Under a mower's spinning blade disc, a plate glides on the grass so that the disc doesn't rub. It turns freely on its own bearings.

Measure from the spindle's axis and the plate's top face:
- Above: a bearing housing, 32 mm across, sits on the plate, with three 6.8 mm screw bosses that stand out from its side. Below: a cap with a 25.8 mm spigot passes through it. Three 2.9 mm screws on an 18.5 mm radius clamp all three.
- The disc above is 202 mm across. Blade tips run on a 120 mm radius and must stand out at least 15 mm beyond the plate.
- Five blade screws, with 9 mm heads, lie on a 93 mm radius, 3 mm above. They must come out through the plate.
- Stubble pushes up with 10 N at the rim. Bending is accepted if the mower grounds.
- Wet grass and fertiliser; light weight helps. 20,000 a year.

A flat sheet does this job, and at 20,000 a year one press stroke can pierce and blank it. Aluminium 5052-H32 resists wet grass without a coating. At 1.5 mm the plate weighs about 130 g; steel would weigh nearly three times as much.

The diameter is 206 mm. That covers the disc by 2 mm all round and leaves nearly 17 mm of blade free to cut.

A push of 10 N at the rim acts 87 mm from the edge of the housing. Shared by a quarter of that circle, 25 mm, it gives 6 x 870 / (25 x 1.5²) = 93 MPa, about half of yield.

The central hole is 26 mm, a close fit on the cap's spigot. Three 12 mm holes on the 93 mm radius reach the blade screws. One would do, as the plate turns to each screw, but three keep it balanced.

Tumbling breaks the sharp blanked edges.

CAD program (CadQuery, mm):

```python
"""Skid plate; z = 0 on its underside, so its top face is at z = 1.5."""

import cadquery as cq

SMALL_CLEAR = 3.2
BLADE_R = 93
SKID_R = 103
SKID = 1.5
SKID_SCREW_R = 18.5
SKID_HOLE = 12

result = (
    cq.Workplane("XY")
    .circle(SKID_R)
    .circle(26 / 2)
    .polarArray(SKID_SCREW_R, 0, 360, 3)
    .circle(SMALL_CLEAR / 2)
    .extrude(SKID)
)

# the outer three reach the blade screws
outer_holes = (
    cq.Workplane("XY")
    .polarArray(BLADE_R, 60, 360, 3)
    .circle(SKID_HOLE / 2)
    .extrude(SKID)
)

result = result.cut(outer_holes)
```
